- Closes a drone's battery case for good; the owner must not reach the cell.
- Datum: aircraft centre on the floor; x to the tail, z up.
- Tray: polypropylene, rim at z = 13.25, x = -20 to 53.6, 22.8 wide, corners 2.4, wall 0.75. Sockets fill its rim at both ends, 7 wide in front and 8 behind; just inside the wall the front one is 8.6 wide.
- Bay: lips at z = 14.25 beyond y = ±10. A groove under the tail at y = 8.3 is 2.6 wide and reaches z = 15.55; the pack must enter this way up only.
- Charge board: top at z = 10.4, front edge at x = 41; lies loose on ledges.
- The tray's latch hinges at x = 33. Its top lies at z = 3.0 near x = 40. It needs 1.15 of lift at x = 43.5 and must not be overbent.
- Bump load from the cell: 3 N.
- 200,000 a year.

The tray is polypropylene, so I mould the lid in the same plastic and weld it on by ultrasound, which closes the case without screws. A tongue 1.2 mm deep enters the tray freely at its tip. The upper 0.6 mm is 0.2 mm too large all round and melts into the wall. That gives about 100 mm² of joint, far more than 3 N needs.

The plate is 0.8 mm thick and ends 0.2 mm under the bay's lips.

A rib 0.7 mm wide and 1.2 mm high runs along the top at y = 8.3. It passes the groove one way up only.

Two posts hang down ahead of the charge board. They stop the latch at z = 4.2, which allows about 2 mm of lift at the barbs. A step on each post holds the board down with 0.05 mm of play. The tongue is cut away at both sockets.

The model, in FreeCAD:

```python
"""Pack lid. The tongue's tip enters the tray freely; its root is the shear joint."""

import math
import FreeCAD as App
import Part
from FreeCAD import Vector

WALL, THIN_WALL = 0.8, 0.75  # polypropylene: the battery's lid; the battery's tray
DRAFT = 0.7
SIDES = (-1, 1)
KEEL_Z = 0.5
BOARD_T = 0.8
RAIL_H = 0.5
BAY_FLOOR = KEEL_Z + WALL + RAIL_H
PACK_FRONT, PACK_REAR, PACK_RAKE, PACK_ROUND = -20, 50, 26, 2.4
PACK_KNEE = 9.1  # the raked rear wall is upright from here on, so that a plug's grip comes up to the charge socket
PACK_W, PACK_H, PACK_Z = 22.8, 12.2, BAY_FLOOR + 0.05  # the cell has room to swell under its leads
TRAY_TOP = PACK_Z + PACK_H - WALL
TONGUE_H, SHEAR_H, SHEAR_FIT = 1.2, 0.6, 0.2  # the lid's tongue and, at its root, the shear joint that melts
CODE_Y, CODE_H = 8.3, 1.2  # a rib on the lid lets the pack in one way up only
THUMB_STOP = 4.2
HOOD_X = 53
CONTACT_W = 7
USB_H = 2.6
USB_OUT = 1.3
USB_FLANGE_W = 8
USB_FLANGE_H = 3
CHARGE_AT = (46.8, 0, TRAY_TOP - (USB_H + USB_FLANGE_H) / 2 - BOARD_T - 0.05)
CHARGE_L = 11.6
CHARGE_FRONT, USB_X = CHARGE_AT[0] - CHARGE_L / 2, CHARGE_AT[0] + CHARGE_L / 2 + USB_OUT


def rib(x0, x1, y0, y1, z_end, z_root):
    """A rib of the given plan at its free end, that grows with the draft toward its root."""
    height = abs(z_root - z_end)
    grow = height * math.tan(math.radians(DRAFT))
    x, y = abs(x1 - x0) / 2, abs(y1 - y0) / 2
    web = Part.makeWedge(-x - grow, 0, -y - grow, -y, -x, x + grow, height, y + grow, y, x)
    web.rotate(Vector(0, 0, 0), Vector(1, 0, 0), math.copysign(90, z_end - z_root))
    web.translate(Vector((x0 + x1) / 2, (y0 + y1) / 2, z_root))
    return web


def block(x0, x1, y0, y1, z0, z1):
    return Part.makeBox(x1 - x0, y1 - y0, z1 - z0, Vector(x0, y0, z0))


def pack_plan(z, inset):
    """The battery case's outline at height z: its sides are drafted, and its rear end follows the tail up to the knee."""
    lean, rake = (TRAY_TOP - z) * math.tan(math.radians(DRAFT)), math.radians(PACK_RAKE)
    overhang = (min(z, PACK_KNEE) - PACK_Z) * math.tan(rake) + max(z - PACK_KNEE, 0) * math.tan(math.radians(DRAFT))
    front, rear = PACK_FRONT + lean + inset, PACK_REAR + overhang - inset / math.cos(rake)
    side, r = PACK_W / 2 - lean - inset, PACK_ROUND - inset
    corners = (
        (rear - r, side - r, 0),
        (front + r, side - r, 90),
        (front + r, r - side, 180),
        (rear - r, r - side, 270),
    )
    arcs = [Part.makeCircle(r, Vector(x, y, z), Vector(0, 0, 1), a, a + 90) for x, y, a in corners]
    edges = []
    for i, arc in enumerate(arcs):
        following = arcs[(i + 1) % 4]
        edges += [arc, Part.makeLine(arc.Vertexes[-1].Point, following.Vertexes[0].Point)]
    return Part.Face(Part.Wire(edges))


foot, step = TRAY_TOP - TONGUE_H, TRAY_TOP - SHEAR_H
plan, inside = pack_plan(TRAY_TOP, 0), pack_plan(TRAY_TOP, 2 * WALL)
lead, shear = pack_plan(foot, THIN_WALL + 0.08), pack_plan(step, THIN_WALL - SHEAR_FIT)

tongue = lead.extrude(Vector(0, 0, TONGUE_H)).fuse(shear.extrude(Vector(0, 0, SHEAR_H)))
tongue = tongue.cut(inside.extrude(Vector(0, 0, -TONGUE_H)))
cover = plan.extrude(Vector(0, 0, WALL))
cover = cover.makeChamfer(0.3, [e for e in cover.Edges if e.CenterOfMass.z > TRAY_TOP + WALL - 0.01])

ribs = [rib(PACK_FRONT + 0.8, HOOD_X, CODE_Y - 0.35, CODE_Y + 0.35, TRAY_TOP + WALL + CODE_H, TRAY_TOP + WALL)]
for s in SIDES:  # posts that keep a thumb from overbending the latch, and hold the charge board down
    ribs.append(rib(CHARGE_FRONT - 1.1, CHARGE_FRONT - 0.3, s * 5.4, s * 7.8, THUMB_STOP, TRAY_TOP))
    ribs.append(rib(CHARGE_FRONT - 0.6, CHARGE_FRONT + 0.9, s * 6.2, s * 7, CHARGE_AT[2] + BOARD_T + 0.05, TRAY_TOP))

lid = cover.multiFuse([tongue] + ribs).removeSplitter()
lid = lid.cut(block(PACK_FRONT, PACK_FRONT + 3, -CONTACT_W / 2 - 1.2, CONTACT_W / 2 + 1.2, foot, TRAY_TOP))
lid = lid.cut(block(USB_X - 3, USB_X + 3, -USB_FLANGE_W / 2 - 0.4, USB_FLANGE_W / 2 + 0.4, foot, TRAY_TOP))

result = lid.removeSplitter()
Part.show(result)
```
